This floor carries a delivery robot's cargo tub, computer bay and lid lock. Positions: x rearward, y right, from the robot's centre, mm.

- Below: four posts, M8, at (±160, ±130). Two circuit boards must stay roofed: one within x ±50, y ±75, the other, with 2 mm corner radii, within x ±65, y −195 to −105.
- Above: a body shell with a 658 × 448 floor, corner radius 32, whose long sides bulge to y ±239 between x ±148.
- M4 fixings: shell (0 and ±230, ±209), (±314, ±60); tub (−45 and 243, ±170); masts (−255, −195 and −130, ±113); lock (308, ±20); computer (−235 ±35, ±81); router (−235 ±50, 160); fan (−142 ±25, 55 ±25); loudspeaker (−235 ±21, −160 ±21).
- Openings: cables, 40 across, at (−140, −30); fan, 54 across; sound below the loudspeaker.
- A mat covers x −80 to 278, y ±193.
- Loads: 200 N in the tub; 700 N upward at the lock, if the robot is lifted by its lid.
- Damp.
- 60 a year.

One flat plate can take all these fixings, so the deck is laser-cut from 4 mm 6061 aluminium, drilled, tapped and powder coated. Four millimetres hold nearly six turns of M4 thread, so 36 screws need no nuts. The outline follows the shell's floor, except at its two bulges, which overhang the deck by 15 mm.

Four windows under the mat, 104 mm wide and 84 or 96 mm long, save about 0.4 kg. They start at x = 62, 12 mm clear of the first circuit board; the second board's corner is cleared by only 0.2 mm, thanks to the rounded corners of both window and board. They leave a 30 mm band across the deck at the rear posts.

The lock's pull governs. At the rear windows' front edge, 700 N × 132 mm = 92 N·m acts on the 240 mm of width that is left, which averages 144 MPa. The lock pulls near the middle, so the stress will be uneven. The window corners have 15 mm radii, and this load is to be tested.

The part in CadQuery (millimetres):

```python
"""Upper deck."""

import cadquery as cq

DECK_T = 4
UPPER_Z0 = 376
POST_X = 160
POST_Y = 130
UPPER_WINDOWS, UPPER_WINDOW_Y = {104: 84, 224: 96}, (8, 112)
MAST_SCREWS = ((-255, -195, -130), 113)
HALF_L = 357
HALF_W = 252
CORNER_R = 60
CARGO_BEVEL = 28
CARGO_SCREWS = [*[(x, y) for x in (-230, 0, 230) for y in (-209, 209)], *[(x, y) for x in (-314, 314) for y in (-60, 60)]]
TUB_SCREWS = ((-45, 243), 170)
LATCH_FOOT = (308, 20)
BAY_X = -235
COMPUTER_HOLES = (35, 81)
ROUTER_Y, ROUTER_EAR, SPEAKER_Y, SPEAKER_HOLE = 160, 50, -160, 21
FAN_AT = (-142, 55)
FAN_HOLE = 25
TRUNK_AT = (-140, -30)
TRUNK_D = 40
CLEAR = {3: 3.4, 4: 4.5, 5: 5.5, 6: 6.6, 8: 9}


def grid(xs, ys):
    return [(x, y) for x in xs for y in ys]


def both(value):
    return -value, value


def corners(half_sizes, x=0, y=0):
    """The four corners of a rectangle about x, y."""
    return [(x + u, y + v) for u, v in grid(both(half_sizes[0]), both(half_sizes[1]))]


POSTS = corners((POST_X, POST_Y))
MAST_HOLES = grid(MAST_SCREWS[0], both(MAST_SCREWS[1]))
TUB_HOLES = grid(TUB_SCREWS[0], both(TUB_SCREWS[1]))
COMPUTER_SPOTS = corners(COMPUTER_HOLES, x=BAY_X)
ROUTER_SPOTS = [(BAY_X + x, ROUTER_Y) for x in both(ROUTER_EAR)]
SPEAKER_SPOTS = corners((SPEAKER_HOLE, SPEAKER_HOLE), x=BAY_X, y=SPEAKER_Y)
FAN_SPOTS = corners((FAN_HOLE, FAN_HOLE), x=FAN_AT[0], y=FAN_AT[1])
LATCH_FEET = grid(LATCH_FOOT[:1], both(LATCH_FOOT[1]))
UPPER_TAPPED = MAST_HOLES + TUB_HOLES + CARGO_SCREWS + LATCH_FEET + COMPUTER_SPOTS + ROUTER_SPOTS + FAN_SPOTS + SPEAKER_SPOTS


def rounded_plates(length, width, r, spots):
    """Plates as thick as the deck and at its height, with rounded corners, centred on the spots."""
    return (
        cq.Workplane("XY", origin=(0, 0, UPPER_Z0))
        .pushPoints(spots)
        .rect(length, width)
        .extrude(DECK_T)
        .edges("|Z")
        .fillet(r)
    )


deck = rounded_plates(2 * (HALF_L - CARGO_BEVEL), 2 * (HALF_W - CARGO_BEVEL), CORNER_R - CARGO_BEVEL, [(0, 0)])

for d, spots in ((CLEAR[8], POSTS), (TRUNK_D, [TRUNK_AT]), (54, [FAN_AT]), (5, [(BAY_X + x, SPEAKER_Y + y) for x, y in grid(range(-10, 11, 10), range(-10, 11, 10))]),
                 (4, UPPER_TAPPED)):
    deck = deck.faces(">Z").workplane(origin=(0, 0, 0)).pushPoints(spots).hole(d)

y0, y1 = UPPER_WINDOW_Y
for x, length in UPPER_WINDOWS.items():  # lightening under the mat; the deck is closed over the boards
    deck = deck.cut(rounded_plates(length, y1 - y0, 15, grid([x], both((y0 + y1) / 2))))

result = deck
```
